A motor's rotor needs a place at its front end where metal can be drilled away for balance, up to about 50 g mm. Please design that ring.

It sits on a ground seat of 28.55 mm (js6), against a 31 mm shaft collar. The first row of magnets begins just behind it, with 6 mm between the collar and the magnets' steel core. The magnets are 49.4 mm across, and a glass wrap 50 mm across will be wound over them and onto the ring's edge. The ring must not lead the magnets' field from pole to pole. The rotor runs at 3,000 rpm and about 130 °C, and the ring may never come loose. One at this end of each motor, 1,200 a year.

Steel so close to the magnets would short part of their field, so the ring is brass. C360 also drills cleanly on the balancing machine. It is turned from hollow bar.

The outside is 49.4 mm, level with the magnets, so the wrap runs on smoothly. The length fills the 6 mm between collar and core. A 5 mm hole 4 mm deep takes away 0.67 g, which at radius 20 is 13 g mm, so four or five holes side by side cover the need.

Brass grows more than the shaft: 28.5 × 9e-6 × 110 K is about 0.028 mm. I bore it to 28.5 ±0.007 mm, which makes it 0.036 to 0.064 mm tight when cold. The slackest ring still grips by about 0.01 mm when hot. Edges are broken by 0.5 mm, to lead it on and to spare the wrap.

CAD program (CadQuery, mm):

```python
"""Balance ring."""

import cadquery as cq

LEAD = 0.5  # chamfer on the ring's four edges
CORE_D = 42.4
MAGNET_T = 3.45
GLUE = 0.05
ROTOR_D = CORE_D + 2 * (GLUE + MAGNET_T)
RING_L = 6
FRONT_RING_BORE = 28.5


def ring(bore, outside, length, lead=LEAD):
    """A ring from z = 0 up, with its four edges broken."""
    return (
        cq.Workplane("XY")
        .circle(outside / 2)
        .circle(bore / 2)
        .extrude(length)
        .faces("<Z or >Z")
        .edges()
        .chamfer(lead)
    )


bore = FRONT_RING_BORE

balance = ring(bore, ROTOR_D, RING_L)

result = balance
```
